This bearing carries the sprung wheel arm of a floor robot and limits its swing. All sizes are from the pivot axis, which lies level.
- The arm turns on a sleeve of glass-filled nylon, 22 mm long, which tapers 1.2° a side from 28.4 mm diameter at the arm's plate.
- The chassis floor is 19 mm below the axis and 2 mm thick. Two 2.2 × 9.5 tapping screws come up through it, 14.5 mm either side of the axis, 10.8 mm from the plate.
- A rubber buffer on the arm, 13 mm in diameter, sits 23.6 mm from the axis, between 0.4 and 8.4 mm from the plate. It must stop 11.5° either side of upright.
- The wheel's 22 N acts 65 mm from the axis and rests on one stop.
- Floor dust gets in; nobody greases it.
- The same part should fit left and right. 600,000 a year.

The sleeve is glass-filled nylon and runs dry, so the block is acetal, injection moulded. Its 21 mm long bore has the sleeve's own 1.2° taper, starting at 28.7 mm. That keeps about 0.3 mm of play along the whole length and also lets the core draw.

Two lugs stand on the barrel, one for each end of the swing. Their faces lie 6.4 mm off the buffer's centre line at the stops, so the 6.5 mm radius buffer is just nipped. The load there is 22 × 65/23.6 = 61 N. The lugs stand to the side of the buffer's centre line, where the round barrel falls away, so the load acts about 8 mm out from their root. Even if only the 8 mm beside the buffer bear it, a lug just over 3 mm thick sees about 37 MPa, nearly 60% of acetal's yield. The corner where the lug meets the barrel on the buffer's side is in tension, and acetal cracks from notches. Left sharp, at a radius of some 0.1 mm, it would nearly treble that stress and pass yield. A 1 mm radius there keeps the rise to about 1.4 times, so 37 × 1.4 = 52 MPa, some four fifths of yield, and it stays over 2 mm clear of the buffer.

The feet are two 5.4 mm bosses on thin ribs, cut level at 19 mm, with 8 mm deep pilot holes. Lugs and feet are symmetrical about the upright, so one mould serves both sides.

CAD program (build123d, mm):

```python
"""Pivot block. The arm's bearing, with two lugs that stop the suspension.

The pivot axis is z, and y is up. The face of the arm's plate lies at z = -2, and the block runs from z = -2.3 to -23.3.
FLOOR_Z and AXLE_Z are heights above the ground; the pivot is level with the axle.
"""

from build123d import *

WALL = 2
DRAFT = 0.6
RUN = 0.3  # on the diameter
LEAD_IN = 0.4
PILOT = {2.2: 1.75, 2.9: 2.3, 3.5: 2.8}
BOSS = {2.2: 4.8, 2.9: 6.2, 3.5: 7.4}
FLOOR_Z = 14
FLOOR_TOP = FLOOR_Z + WALL
SLEEVE_D = 28.4
SLEEVE_DRAFT = 1.2
WHEEL_D = 70
AXLE_Z = WHEEL_D / 2
DROOP = 23
BUFFER_D = 13
STOP_R = 23.6
BLOCK_L, BLOCK_SCREW_X = 21, 14.5
BLOCK_MID = -WALL - 0.3 - BLOCK_L / 2


def discs(d, places=((0, 0),)):
    with BuildSketch() as sketch:
        with Locations(*places):
            Circle(d / 2)
    return sketch.sketch


def polygon(points, r=0):
    """A polygon with its corners rounded by r; a third number gives one corner a radius of its own."""
    if sum(a[0] * b[1] - a[1] * b[0] for a, b in zip(points, [*points[1:], points[0]])) < 0:
        points = points[::-1]
    with BuildSketch() as sketch:
        Polygon(*[p[:2] for p in points], align=None)
        for p in points:
            if radius := p[2] if len(p) > 2 else r:
                fillet(sketch.vertices().sort_by_distance((*p[:2], 0))[0], radius)
    return sketch.sketch


def rect(x0, x1, y0, y1, r=0):
    return polygon([(x0, y0), (x1, y0), (x1, y1), (x0, y1)], r)


def pad(outline, z0, z1, draft=DRAFT, on=Plane.XY, mode=Mode.ADD, r=0):
    """Extrudes the outline from height z0 to z1 above the plane; it narrows by the draft on its way, and r rounds the edges of its end."""
    way = on.z_dir * (1 if z1 > z0 else -1)
    solids = [Solid.extrude(on.offset(z0) * face, way * abs(z1 - z0)) for face in outline.faces()]
    if draft:
        neutral = Plane(on.offset(z0).origin, z_dir=way)
        solids = [s.draft([f for f in s.faces() if abs(f.normal_at().dot(way)) < 0.5], neutral, draft) for s in solids]
    if r:
        solids = [s.fillet(r, s.faces().sort_by(Axis((0, 0, 0), way))[-1].edges()) for s in solids]
    add(solids, mode=mode)


def pocket(outline, z0, z1, draft=DRAFT, on=Plane.XY, r=0):
    """Cuts the outline from its mouth at z0 to z1; r rounds the corners of its floor."""
    pad(outline, z0, z1, draft, on, Mode.SUBTRACT, r)


def holes(d, places, z0, z1, on=Plane.XY):
    pocket(discs(d, places), z0, z1, 0, on)


def lead_in(outline, z, inward, on=Plane.XY):
    """Chamfers the mouth, at height z, of a hole that runs up (1) or down (-1); the outline is the chamfer's wide end."""
    pocket(outline, z, z + inward * (LEAD_IN + 0.1), 45, on)


BLOCK_FOOT = FLOOR_TOP - AXLE_Z
UPRIGHT = Plane((0, 0, 0), x_dir=(1, 0, 0), z_dir=(0, 1, 0))  # sketch in x and -z; heights run along +y
BLOCK_SCREWS = [(BLOCK_SCREW_X, -BLOCK_MID), (-BLOCK_SCREW_X, -BLOCK_MID)]

outer, inner = BLOCK_MID + BLOCK_L / 2, BLOCK_MID - BLOCK_L / 2
lugs = [Rot(0, 0, 90 + way * DROOP / 2) * rect(12, STOP_R + 3, *sorted((way * (BUFFER_D / 2 - 0.1), way * (BUFFER_D / 2 + 3.2)))) for way in (1, -1)]
feet = [rect(x - 1.1, x + 1.1, BLOCK_FOOT - 1, -6) for x, _ in BLOCK_SCREWS]
with BuildSketch() as outline:
    add(discs(SLEEVE_D + 5) + feet + lugs)
    fillet(outline.vertices().sort_by_distance((0, SLEEVE_D / 2, 0))[:2], 1)  # the corners in tension, where the lugs' loaded faces meet the barrel
with BuildPart() as block:
    for end in (outer, inner):
        pad(outline.sketch, BLOCK_MID, end)
    pad(discs(BOSS[2.2] + 0.6, BLOCK_SCREWS), BLOCK_FOOT, -4, 0, UPRIGHT)
    pocket(rect(-20, 20, BLOCK_FOOT - 3, BLOCK_FOOT), outer, inner, 0)
    pocket(discs(SLEEVE_D + RUN), outer, inner, SLEEVE_DRAFT)
    lead_in(discs(SLEEVE_D + RUN + 2 * LEAD_IN), outer, -1)
    holes(PILOT[2.2], BLOCK_SCREWS, BLOCK_FOOT, BLOCK_FOOT + 8, UPRIGHT)

result = block.part
```
